Each driven wheel of a 205 g sumo robot hangs on a hobby servo, with no outer bearing. We need 20 a year. Distances run along the axle from the outer face of the servo's horn, positive outward.

- Horn: two arms, 13 mm tip to tip, 1.5 mm thick, tapering from 6 to 5 mm wide, on a 7 mm round hub. It must drive the wheel.
- Retention: M2 × 8 screw on the axle, head 4 mm across and 1.6 mm high. The servo's thread starts at −1 mm and is 5.6 mm deep.
- Tyre: soft ring from −1.8 to 6.2 mm, seated on a 36 mm diameter. Its bore has a central groove, 3 mm wide and 0.8 mm deep from that diameter, crossed by five equally spaced lugs 4 mm wide.
- Torque: 0.15 N·m at stall, either way.
- Indoor use.

The horn sets the accuracy: its pocket has only 0.1 mm of play all round. Tough resin prints that cleanly, along with the 0.8 mm tyre ridge, and 20 wheels a year don't justify a mould. The outer face goes down on the printer, so no support touches the pocket.

At stall the two arms push with about 150 N·mm / 10 mm = 15 N each, taking the force 5 mm from the axle. A 16 mm boss surrounds them. The hub leaves 2 mm under the screw head. With the horn's 1 mm floor, that gives 8 − 3 = 5 mm of thread in the servo.

The rim is 1.6 mm thick. Its ridge keeps the tyre from walking off, and five gaps in the ridge receive the lugs. Five dished spokes, one at each gap, join the rim to the hub. They narrow outward and are 3.5 mm deep at the rim.

The part in build123d (millimetres):

```python
"""Wheel."""

import math
from build123d import *

UP = (Align.CENTER, Align.CENTER, Align.MIN)
LEAD_IN, BOLT_LEAD_IN = 0.4, 0.3
HORN_HUB_D = 7
HORN_L = 13
HORN_ROOT_W = 6
HORN_TIP_W = 5
HORN_PLAY = 0.1
TYRE_W = 8
TYRE_Z = -1.8
RIM_D, RIM_T = 36, 1.6
RIDGE_W, RIDGE_H = 3, 0.8  # keeps the tyre on
TYRE_LUG_W = 4  # at each spoke a lug of the tyre lies in a gap of the ridge and takes the drive
HUB_D, HUB_FLOOR, HUB_TOP = 9, 2, 3
BOSS_D, BOSS_TOP = 16, 1  # holds the horn, on the inner side
SPOKES, SPOKE_ROOT_W, SPOKE_TIP_W, SPOKE_T = 5, 4.2, 3, 3.5
WHEEL_SCREW_HOLE = 2.4
WHEEL_SCREW_SEAT = 4.6


def horn_outline(play=0):
    with BuildSketch() as outline:
        Circle(HORN_HUB_D / 2 + play)
        tip, root, end = HORN_L / 2 + play, HORN_ROOT_W / 2 + play, HORN_TIP_W / 2 + play
        Polygon((0, -root), (tip, -end), (tip, end), (0, root), (-tip, end), (-tip, -end), align=None)
    return outline.sketch


def tyre_lugs():
    """Where the rim's ridge is broken; z = 0 in the middle of the tread."""
    with BuildPart() as lugs:
        with BuildSketch():
            with PolarLocations(RIM_D / 2, SPOKES):
                Rectangle(2 * RIM_T, TYRE_LUG_W)
            Circle(RIM_D / 2, mode=Mode.SUBTRACT)
        extrude(amount=RIDGE_W / 2, both=True)
    return lugs.part


outer, inner, face = RIM_D / 2, RIM_D / 2 - RIM_T, TYRE_Z + TYRE_W
lugs, pocket = tyre_lugs(), horn_outline(HORN_PLAY)
with BuildPart() as spokes:
    with BuildSketch(Plane.XZ):  # the dish that the spokes lie in
        with BuildLine():
            crown = ThreePointArc((HUB_D / 2 - 1, HUB_TOP - 0.5), (outer * 0.6, face - 1.3), (inner + 0.5, face - 0.3))
            Polyline(crown @ 1, crown @ 1 - (0, SPOKE_T), (HUB_D / 2 - 1, TYRE_Z), crown @ 0)
        make_face()
    revolve()
    with BuildSketch():
        with PolarLocations(0, SPOKES):
            Polygon((0, -SPOKE_ROOT_W / 2), (outer, -SPOKE_TIP_W / 2), (outer, SPOKE_TIP_W / 2), (0, SPOKE_ROOT_W / 2), align=None)
    extrude(amount=TYRE_W, both=True, mode=Mode.INTERSECT)
with BuildPart() as wheel:
    with BuildSketch(Plane.XZ) as rim:
        with Locations((outer - RIM_T / 2, TYRE_Z + TYRE_W / 2)):
            Rectangle(RIM_T, TYRE_W)
        chamfer(rim.vertices(), 0.3)
        with Locations((outer, TYRE_Z + TYRE_W / 2)):
            Rectangle(2 * RIDGE_H, RIDGE_W)
        chamfer(rim.vertices().group_by(Axis.X)[-1], LEAD_IN)
    revolve()
    with Locations((0, 0, TYRE_Z + TYRE_W / 2)):
        add(lugs, mode=Mode.SUBTRACT)
    with Locations((0, 0, TYRE_Z)):
        Cylinder(HUB_D / 2, HUB_TOP - TYRE_Z, align=UP)
        Cylinder(BOSS_D / 2, BOSS_TOP - TYRE_Z, align=UP)
    add(spokes.part)
    extrude(pocket, amount=TYRE_Z, mode=Mode.SUBTRACT)
    chamfer(wheel.edges().filter_by_position(Axis.Z, TYRE_Z - 0.01, TYRE_Z + 0.01).filter_by(lambda e: math.hypot((e @ 0.5).X, (e @ 0.5).Y) < HORN_L / 2 + 0.5), BOLT_LEAD_IN)
    with Locations((0, 0, HUB_TOP)):
        CounterBoreHole(WHEEL_SCREW_HOLE / 2, WHEEL_SCREW_SEAT / 2, HUB_TOP - HUB_FLOOR)

result = wheel.part
```
